The gripper of a lifter turns by hand at the wrist and is locked by a sprung pin. This part, fixed to the gripper's post, is what the pin drops into. 30 a year.

- The post has a flat shoulder 56 mm in diameter and a 35 mm spindle above it. Four 5 mm dowels stand 6 mm out of the shoulder, 22.5 mm from the axis, 90° apart.
- A spacer and a bearing are clamped down on top and cover the dowels in part.
- The pin is 10 mm thick, 54 mm from the axis, and comes from above.
- Lock every 22.5° over half a turn.
- Two stop blocks, 14 x 16 mm, are welded on top on the free half, with their middles 46 mm to each side and 24 mm back from the axis.
- Hold 60 N m, as when someone leans on the gripper.

Torque comes in at the pin and leaves through the dowels, all in one plane, so a flat disc does it. It is 304, laser cut, with the holes drilled in a jig because their places set the angles.

The thickness is 6.35 mm: the dowels stand 6 mm proud, and in a thinner disc they would lift the spacer. At 60 N m the pin presses with 1.1 kN, or 17 MPa on the hole's wall. The four dowels share 2.7 kN.

Nine holes of 10.4 mm lie over half a turn. The play of 0.4 mm lets the pin drop in by itself, at the price of about 0.45° of movement.

The disc is 128 mm across. That leaves 4.8 mm of metal outside the holes and just holds the outer corners of the stop blocks, which reach 62 mm from the axis.

CAD program (OpenSCAD, mm):

```openscad
// Wrist disc.

$fn = 192;

eps = 0.01;

G64 = 6.35;
PIN_PLAY = 0.1;
SIDES = [-1, 1];  // near, far
WRIST_SWING = 90;
WRIST_STEP = 22.5;
TAPER_32007 = [35, 62, 18, 14];
PLUNGER_PIN = 10;
INDEX_D = PLUNGER_PIN + 0.4;
WRIST_DISC_R = 64;
WRIST_INDEX_R = 54;
WRIST_DOWEL_R = 22.5;
WRIST_DOWELS = [
    for (s = SIDES) [0, s * WRIST_DOWEL_R],
    for (s = SIDES) [s * WRIST_DOWEL_R, 0]
];  // they carry the lock's torque

function polar(r, angle) = [r * cos(angle), r * sin(angle)];

// Holes through a plate that stands on z = 0
module drill(points, d, depth) {
    for (p = points)
        translate([p[0], p[1], -eps])
            cylinder(d = d, h = depth + 2 * eps);
}

module flat_ring(outside, inside, t) {
    linear_extrude(t)
        difference() {
            circle(d = outside);
            circle(d = inside);
        }
}

module index_disc(r, bore, holes, dowels) {
    difference() {
        flat_ring(2 * r, bore + 0.2, G64);
        drill(holes, INDEX_D, G64);
        drill(dowels, 5 + PIN_PLAY, G64);
    }
}

holes = [
    for (k = [0 : round(2 * WRIST_SWING / WRIST_STEP)])
        polar(WRIST_INDEX_R, 270 - WRIST_SWING + k * WRIST_STEP)
];

index_disc(WRIST_DISC_R, TAPER_32007[0], holes, WRIST_DOWELS);
```
